The ball bowl of a table tennis launcher stands on a short upright pipe, through which 40 mm balls fall into the feeder. With heights taken from the pipe's lower end, that end stands in a split socket of 50.2 mm bore and 33 mm depth, which has two opposite pegs of 4.8 mm at 18 mm, reaching 2.5 mm inward; the pipe passes a 50.4 mm hole in the deck, whose top is at 84 mm; and the bowl rests on the upper end at 124 mm, by a socket that is 47.3 mm wide at its mouth, at 103 mm, and narrows by 0.6° a side. The bowl must lift off by hand. Full, it weighs about 1 kg, and a hand may press with 20 N on its edge, 173 mm from the axis. Yearly need: 3,000, for indoor use.

Standard 50 × 3 mm aluminium tube fits the lower socket and the deck, and its 44 mm bore gives a 40 mm ball 2 mm all round. Only the top needs turning, so the pipe is a length of tube with one machined end and two drilled holes.

The top 22 mm is a spigot, 47 mm at its root, with the same 0.6° taper as the bowl's socket. The taper lets the bowl come free as soon as it is lifted. The bowl bears on the spigot's end, and the shoulder at 102 mm stays 1 mm clear of its foot, so only one face sets the height.

Two 5 mm holes at 18 mm take the pegs, which end 0.6 mm short of the ball's bore. The hand load gives 20 × 173 = 3,460 N mm; over 2,360 mm³ at the spigot's root that is 1.5 MPa.

The model, in FreeCAD:

```python
"""Neck. Its heights are taken from the floor, 262 mm below the pipe's lower end."""

import math
import FreeCAD as App
import Part
from FreeCAD import Vector

FINE_DRAFT = 0.6
TUBE_D = 50
TUBE_BORE = 44
TUBE_LEAD_IN = 0.5
TUBE_FOOT = 262
PEG_Z = 280
PEG_D = 5
NECK_SHOULDER = 364
NECK_TOP = 386
NECK_SPIGOT_D = 47


def lean(height, draft):
    return abs(height) * math.tan(math.radians(draft))


def turned(corners):
    """A solid of revolution about the Z axis, from corners (radius, z)."""
    points = [Vector(r, 0, z) for r, z in corners]
    face = Part.Face(Part.makePolygon(points + points[:1]))
    return face.revolve(Vector(0, 0, 0), Vector(0, 0, 1), 360)


def neck_profile():
    """Outside of the neck from its top down: a taper spigot for the bowl, a shoulder, the tube."""
    return [
        (NECK_SPIGOT_D / 2 - lean(NECK_TOP - NECK_SHOULDER, FINE_DRAFT), NECK_TOP),
        (NECK_SPIGOT_D / 2, NECK_SHOULDER),
        (TUBE_D / 2 - TUBE_LEAD_IN, NECK_SHOULDER),
        (TUBE_D / 2, NECK_SHOULDER - TUBE_LEAD_IN),
        (TUBE_D / 2, TUBE_FOOT),
    ]


neck = turned(neck_profile() + [(TUBE_BORE / 2, TUBE_FOOT), (TUBE_BORE / 2, NECK_TOP)])

# One drill through both walls makes the two peg holes
peg_holes = Part.makeCylinder(PEG_D / 2, TUBE_D + 2, Vector(0, -TUBE_D / 2 - 1, PEG_Z), Vector(0, 1, 0))

result = neck.cut(peg_holes)
Part.show(result)
```
